In a two-handled pipe wrench, this is the leg the hand pushes. It carries the moving jaw and rocks on a rivet. All sizes are from the rivet's axis, with the handles parallel.

**Neighbours**
- Rivet: 7.5 mm, between two ears 11 mm apart inside and 8.7 mm in radius.
- Fixed jaw: ten teeth of 2.5 mm pitch, 1.2 mm deep, flanks 65 and 45 degrees. The tips meet 26.5 mm ahead, from 23 mm below to 2 mm above.
- Frame: two cheeks from 8.4 to 26 mm above, with a 6.5 mm slot between them. This leg goes in through the slot tail first, then slides 41 mm along it. Afterwards it must hang from the cheeks without dropping.
- Collar: 16 mm across, 79 to 89.5 mm behind, centred level with the rivet. It must stop the squeeze at about 2.5 degrees past parallel.

**Loads**
- Hand: 400 N, 238.5 mm behind.
- Pipe: 24 kN, 8 mm below. The hand's push gives half of it; the pipe's drag on the teeth, about 3.6 kN upward, gives the rest.

Made 20,000 times a year, by a shop that can't coin.

Tail-first fitting decides the shape: everything behind the jaw must pass a 6.5 mm slot. The web is 4.4 mm thick, with a 5.6 mm bead along its back that swells in height into the grip.

The leg is drop forged in 42CrMo4 and tempered to 34 HRC, with only the teeth hardened, to 52 HRC. Forged flanks are too rough a guide and coining is ruled out, so the neck is milled to 5.9 mm. It turns into the web with a 10 mm radius.

To hang from the cheeks, a lug is forged as narrow as the bead and spread to 8.6 mm once the leg is in; the soft body allows that. It overlaps each cheek by about 1 mm.

The heel stands 11.5 mm up, 3.5 mm clear of the collar. About 80 mm behind the rivet, that closes after 2.5 degrees. Milled seats leave 10.4 mm between the ears, and the pivot hole is 7.7 mm.

The part in build123d (millimetres):

```python
"""Lever leg.

x runs back from the wrench's nose and z up; the rivet's axis lies at x = 39.5, z = 0.
The hook is the frame with the fixed jaw, the inner jaw is this leg's, and the sleeve is the part with the ears and the collar.
"""

from math import radians, tan
from build123d import *

DRAFT = 6
NECK_STOCK = 1
TOOTH_STOCK = 2
JAW_X, JAW_TIP = 13, -23
TEETH, TOOTH_PITCH, TOOTH_DEPTH = 10, 2.5, 1.2
LEADING_FLANK, TRAILING_FLANK = 65, 45
JAW_TOP = JAW_TIP + TEETH * TOOTH_PITCH
GULLET_R = 0.3  # at the roots of the hook's teeth, which are in tension
RUN_OUT = [(JAW_X - TOOTH_DEPTH, 3.2, 6), (16, 7.4, 0), (22, 7.4, 0)]  # the hook's last gap sweeps out into the throat
PAD_TOP_W, PAD_TIP_W = 7, 4.5
PAD_T, PAD_TAPER = 15, 6  # thickness at the top, and slope of each ground side
CROWN_FROM, CROWN_ANGLE, CROWN_R = (30, 0, 9), 45, 60
CHEEK_TOP = 26
PIVOT_X = 39.5
PIVOT_HOLE = 7.7
JAW_T, JAW_EDGE, JAW_SLOPE = 15.5, 1.5, 9
INNER_JAW = [(JAW_X - 0.5, JAW_TIP + 0.5, 2.5), (19.5, JAW_TIP + 0.5, 3), (27, -10, 14), (38, -8, 10),
             (47.5, -8, 7), (48.5, 7.5, 7), (29, 7.5, 6), (23.5, 2.8, 8), (JAW_X - 0.5, JAW_TOP - 0.5, 2.5)]
SEAT_R, BOSS_T = 11, 10.4  # seats for the sleeve's ears
NECK_T, NECK_EDGE, NECK_BLEND = 5.9, 1.5, 1.5  # guided in the slot by its milled flanks, and blended into the jaw
NECK = [(26.5, 4, 2), (46, 2, 2), (48.5, 14.6, 10), (82, 15.4, 3), (82, 22.5, 3), (34.7, 22.5, 2)]  # a wide radius where it turns into the web
FLANK = [(20, 7, 0), (44.1, 7, 6.5), (51.1, 0, 0), (86, 0, 0), (86, 24, 0), (20, 24, 0)]  # its shoulder falls away round the eye
FLANK_R = 1  # between flank and shoulder
WEB_T, WEB_EDGE = 4.4, 1
HEEL_Z = 11.5  # the heel lands on the collar and keeps the handles apart
WEB = [(32, 13.5, 2), (107, 15.4, 4), (111.5, HEEL_Z, 4), (121.5, HEEL_Z, 5), (127, 16.2, 6), (240, 23.8, 60),
       (272, 20.6, 90), (303.5, 26.8, 2.5), (304.2, 34, 2), (272, 28.5, 80), (240, 31, 60), (47, 28, 2),
       (45, 29.4, 2), (39, 29.4, 2.5)]
BEAD_W, BEAD_H, BEAD_Z, BEAD_RISE = 5.6, 4.2, 27.5, 1.1  # along the web's back; it rises by this angle
GRIP_W, GRIP_H = BEAD_W, 6  # passes through the slot as forged
GRIP = [(264, 28.6), (278, 28.8), (291, 30.4), (304, 32.6)]  # (x, z) of its middle
BEAD = [*[(x, BEAD_Z + (x - PIVOT_X) * tan(radians(BEAD_RISE)), BEAD_W, BEAD_H) for x in range(45, 240, 17)],
        (248, 30, GRIP_W, 5.4), *[(x, z, GRIP_W, GRIP_H) for x, z in GRIP]]
LUG_T, LUG_EDGE = 8.6, 0.5  # spread wider than the slot after fitting: it rides on the cheeks and carries the inner jaw
LUG = [(41, CHEEK_TOP - 0.2, 1.8), (49, CHEEK_TOP - 0.2, 1.2), (49, 29.8, 1.4), (41.5, 29.8, 1.8)]
SIDE = Plane.XZ  # the forgings' parting
PAD_SIDE = Plane((0, -PAD_T / 2, JAW_TOP), x_dir=(1, 0, 0), z_dir=(0, -1, -tan(radians(PAD_TAPER))))


def outline(corners):
    """A closed outline with rounded corners."""
    with BuildSketch() as sketch:
        with BuildLine():
            FilletPolyline([c[:2] for c in corners], radius=[c[2] for c in corners], close=True)
        make_face()
    return sketch.sketch


def crown(thickness, slope):
    """The room that the sloping side of a jaw stays within."""
    side, reach = -thickness / 2, 50
    with BuildPart() as room:
        with BuildSketch(Plane(Location(CROWN_FROM, (0, -CROWN_ANGLE, 0)))):
            add(outline([(2 * reach, side, 0), (2 * reach, reach, 0), (-reach, reach, 0),
                         (-reach, side + reach * tan(radians(slope)), 0), (0, side, CROWN_R)]))
        extrude(amount=100, both=True)
    return room.part


def forged(corners, thickness, edge, slope=0):
    """One level of a forging: drafted from the parting, with rounded edges."""
    with BuildPart() as level:
        with BuildSketch(SIDE):
            add(outline(corners))
        extrude(amount=thickness / 2 + (1 if slope else 0))
        draft(level.faces().filter_by(Axis.Y, reverse=True), SIDE, DRAFT)
        if slope:
            add(crown(thickness, slope), mode=Mode.INTERSECT)
        rims = [e for face in level.faces() if face.normal_at().Y < -0.8 for e in face.edges()]
        fillet([e for e in rims if rims.count(e) == 1], edge)
        mirror(about=SIDE)
    return level.part


def jaw_pad(way, stock):
    """The ground flats beside the teeth; way is -1 on the hook jaw and 1 on the inner jaw."""
    face = JAW_X - way * TOOTH_STOCK
    with BuildPart() as pad:
        with BuildSketch(SIDE):
            add(outline([(face, JAW_TIP, 1), (JAW_X + way * PAD_TIP_W, JAW_TIP, 2),
                         (JAW_X + way * PAD_TOP_W, JAW_TOP, 4), (face, JAW_TOP, 1)]))
        extrude(amount=PAD_T / 2 + 1)
        draft(pad.faces().filter_by(Axis.Y, reverse=True), SIDE, DRAFT)
        split(bisect_by=PAD_SIDE.offset(stock), keep=Keep.BOTTOM)
        mirror(about=SIDE)
    return pad.part


def tooth_gaps(way):
    """What the broach takes off a jaw, as an outline. The hook's teeth lean to the throat, the inner jaw's to the tip."""
    steep, gentle = (TOOTH_DEPTH / tan(radians(a)) for a in (LEADING_FLANK, TRAILING_FLANK))
    land = (TOOTH_PITCH - steep - gentle) / 2
    rear, radius = (JAW_X + TOOTH_DEPTH, 0) if way > 0 else (JAW_X, GULLET_R)
    tooth = [(rear, land, 0), (rear - TOOTH_DEPTH, land + steep, radius), (rear - TOOTH_DEPTH, 2 * land + steep, radius), (rear, TOOTH_PITCH, 0)]
    zigzag = [(x, JAW_TIP + k * TOOTH_PITCH + z, r) for k in range(TEETH) for x, z, r in tooth]
    free, low, high = JAW_X - way * 9, JAW_TIP - 1, JAW_TOP + 2
    face = [*zigzag, (rear, high, 0), (free, high, 0)] if way > 0 else [*zigzag[:-2], *RUN_OUT]
    return [(free, low, 0), (rear, low, 0), *face]


def lever_forging(pad_stock, lug, lug_t):
    with BuildPart() as leg:
        for x, z, width, height in BEAD:  # the rounded back, which swells into the grip
            with BuildSketch(Plane.YZ.offset(x)):
                with Locations((0, z)):
                    Ellipse(width / 2, height / 2)
        loft()
        fillet(leg.faces().sort_by(Axis.X)[-1].edges(), 2)
        add(forged(WEB, WEB_T, WEB_EDGE))
        add(forged(lug, lug_t, LUG_EDGE))
        add(forged(NECK, NECK_T + 2 * NECK_STOCK, NECK_EDGE))
        add(forged(INNER_JAW, JAW_T, JAW_EDGE, JAW_SLOPE))
        fillet(leg.edges(Select.NEW), NECK_BLEND)
        add(jaw_pad(1, pad_stock))
    return leg.part


def neck_flanks():
    """What is milled off both sides of the neck."""
    with BuildPart() as cut:
        with BuildSketch(SIDE.offset(NECK_T / 2)):
            add(outline(FLANK))
        extrude(amount=JAW_T)
        fillet(cut.edges().group_by(Axis.Y)[-1], FLANK_R)
        mirror(about=SIDE)
    return cut.part


lug = LUG
lug_t = LUG_T

with BuildPart() as leg:
    add(lever_forging(0, lug, lug_t))
    add(neck_flanks(), mode=Mode.SUBTRACT)
    with BuildSketch(SIDE):  # teeth
        add(outline(tooth_gaps(1)))
    extrude(amount=JAW_T, both=True, mode=Mode.SUBTRACT)
    with BuildSketch(SIDE.offset(BOSS_T / 2), SIDE.reverse().offset(BOSS_T / 2)):  # ear seats
        with Locations((PIVOT_X, 0)):
            Circle(SEAT_R)
    extrude(amount=JAW_T, mode=Mode.SUBTRACT)
    with Locations(SIDE * Pos(PIVOT_X, 0)):
        Hole(PIVOT_HOLE / 2)

result = leg.part
```
